- A caster wheel's rim is split down the middle, and each half holds one of the wheel's two bearings. This part keeps the halves concentric.
- Each half has a 26.00 mm recess, 6.2 mm deep from the joint face, with a 0.5 mm chamfer at its mouth, and a 22 mm hole beyond it.
- A 15 mm sleeve on the wheel's axis must pass through freely.
- Four M6 screws in 6.6 mm holes clamp the halves. Their joint faces must close fully.
- Radial load up to 1,000 N. The wheel comes apart to change the tyre.
- One per caster, 20 a year.

With only the screws to place them, the halves could sit 0.6 mm off centre and put the bearings out of line. A plain ring shut into both recesses cures that. At 25.95 mm outside it leaves 0.05 mm of play, close enough for the bearings and loose enough to part by hand at a tyre change.

It is 12 mm long in 12.4 mm of recess, so it never holds the joint open. The bore is 22 mm, flush with the holes beyond, and clears the axle sleeve by 3.5 mm all round.

That leaves a 2 mm wall. Even if the screws slipped, 1,000 N on the 26 × 5 mm that bears between the chamfers is only 7.7 MPa, so aluminium does. The ring is turned from bar, with 0.5 mm chamfers to find the recesses.

CAD program (CadQuery, mm):

```python
"""Rim pilot."""

import cadquery as cq

LEAD_IN = 0.5
PILOT_PLAY = 0.05
RIM_PILOT = (22, 26, 12)  # a sleeve, shut in between the rim halves, centres them on each other: bore, outside, length

bore, outside, length = RIM_PILOT

result = (
    cq.Workplane("XY")
    .circle((outside - PILOT_PLAY) / 2)
    .circle(bore / 2)
    .extrude(length)
    .faces("<Z or >Z")
    .edges()
    .chamfer(LEAD_IN)
)
```
